An owner changes a robot's 210 g lithium pack through this cover in the belly, using only a screwdriver, and the cover must resist fire from the cells and bear about 20 N when the robot is set down hard. With x forward and y left from the midpoint between the wheels and z up from the floor, the opening runs from x 19 to 103 and y -70 to -3 with 4 mm corners, less a 52 mm circle about (121, 0) that belongs to the caster; the belly is flat at z 10, but a conical dish for a brush about (96, -99) rises from z 9.6 at radius 41 to z 19 at radius 17. The pack's underside is at z 11.9, and four bosses with 1.8 mm pilot holes end at z 16.6 in 7.4 mm wells at (86, -66), (35, -66), (80, -8) and (28, -8). Yearly need: 100,000.

Fire resistance settles the material: PC-ABS of V0 grade, injection moulded. The space under the pack settles the thickness, as only 1.9 mm is free between belly and cells. The sheet is 1.8 mm and follows the belly, including the part of the brush's dish that cuts into one edge.

The outline stays 0.25 mm inside the opening all round, with the same round bite for the caster.

At each chassis boss a 7 mm post reaches up to z 16.6. A 4.7 mm well leaves 1.4 mm of plastic under the screw's head, so the heads sit well above the belly and cannot scratch a floor. The 20 N load comes to about 5 N a screw.

The wells open downward and the posts point upward, so a plain two-part mould is enough.

The model, in build123d:

```python
"""Battery hatch."""

import functools
import math
from build123d import *

DRAFT = 0.6
SMALL_CLEAR = 2.4
BELLY, BELLY_R, RIM, RIM_R = 10, 124, 19, 147  # the flat underside, and the rim that it rises to
HATCH, HATCH_T, HATCH_SEAT, HATCH_SCREWS = (19, 103, -70, -3), 1.8, 16.6, [(86, -66), (35, -66), (80, -8), (28, -8)]
CASTER = (121, 0)
CASTER_WELL = 47
BRUSH = (96, -99)


def disc(at, d):
    return Face(Wire.make_circle(d / 2, Plane((*at, 0))))


def discs(points, d):
    return [disc(at, d) for at in points]


def poly(*corners):
    """A face through corners (x, y) or (x, y, radius)."""
    if sum(a[0] * b[1] - b[0] * a[1] for a, b in zip(corners, corners[1:] + corners[:1])) < 0:
        corners = corners[::-1]
    face = Face(Wire.make_polygon([(c[0], c[1], 0) for c in corners]))
    for x, y, radius in (c for c in corners if len(c) == 3 and c[2]):
        face = face.fillet_2d(radius, [face.vertices().sort_by_distance((x, y, 0))[0]])
    return face


def rect(x0, x1, y0, y1, radius=0):
    return poly((x0, y0, radius), (x1, y0, radius), (x1, y1, radius), (x0, y1, radius))


def grown(sketch, by):
    return Face(sketch.face().outer_wire().offset_2d(by, kind=Kind.INTERSECTION))


def listed(shapes):
    return [s for item in shapes for s in listed(item)] if isinstance(shapes, (list, tuple)) else [shapes]


def drawn(sketches, start, end, draft=DRAFT, along="z"):
    """Solids that have the sketches' outline at start and narrow toward end. Along x a sketch is (y, z), along y it is (x, z)."""
    plane, sign = {"z": (Plane.XY, 1), "x": (Plane.YZ, 1), "y": (Plane.XZ, -1)}[along]
    solids = []
    for face in [f for sketch in listed(sketches) for f in sketch.faces()]:
        solid = Solid.extrude(Pos(Z=sign * start) * face, (0, 0, sign * (end - start)))
        if draft:
            sides = [f for f in solid.faces() if abs(f.normal_at().Z) < 0.5]
            solid = solid.draft(sides, Plane((0, 0, sign * start), z_dir=(0, 0, sign * (end - start))), draft)
        solids.append(plane.location * solid)
    return solids


def spun(profile, at=(0, 0)):
    """A profile of (r, z) or (r, z, radius), revolved about an upright axis."""
    return Pos(*at) * Solid.revolve(Plane.XZ.location * poly(*profile), 360, Axis.Z)


def pad(sketches, start, end, draft=DRAFT, along="z"):
    add(drawn(sketches, start, end, draft, along))


def pocket(sketches, start, end, draft=DRAFT, along="z"):
    add(drawn(sketches, start, end, draft, along), mode=Mode.SUBTRACT)


def bore(points, d, start, end, along="z"):
    pocket(discs(points, d), start, end, 0, along)


def turn(profile, at=(0, 0), mode=Mode.ADD):
    add(spun(profile, at), mode=mode)


def cut(*solids):
    add(listed(solids), mode=Mode.SUBTRACT)


def keep(*solids):
    add(listed(solids), mode=Mode.INTERSECT)


@functools.cache
def belly(t):
    """All that lies above the robot's underside, when that is moved in by t."""
    chin, inset = 30, t * math.tan(math.radians(30))
    with BuildPart() as form:
        turn([(0, BELLY + t), (BELLY_R, BELLY + t), (RIM_R, RIM + t), (200, RIM + t), (200, 80), (0, 80)])
        pad(rect(80, 138 - inset, inset - 61, 61 - inset, 11 - inset), RIM + 1 + t, BELLY + t, chin)  # the flat for the charging plates
        turn([(0, 0), (41, 0), (41, BELLY + t - 0.4), (17, RIM + t), (0, RIM + t)], BRUSH, Mode.SUBTRACT)  # the side brush's dish
    return form.part


def hatch_plan(by=0):
    return grown(rect(*HATCH, 4), by) - disc(CASTER, CASTER_WELL + 5 - 2 * by)


with BuildPart() as part:
    pad(hatch_plan(-0.25), 0, 30, 0)
    keep(belly(0))
    cut(belly(HATCH_T))
    add([boss & belly(1) for boss in drawn(discs(HATCH_SCREWS, 7), BELLY, HATCH_SEAT)])
    pocket(discs(HATCH_SCREWS, 4.7), BELLY - 1, HATCH_SEAT - 1.4)
    bore(HATCH_SCREWS, SMALL_CLEAR, BELLY, HATCH_SEAT)

result = part.part
```
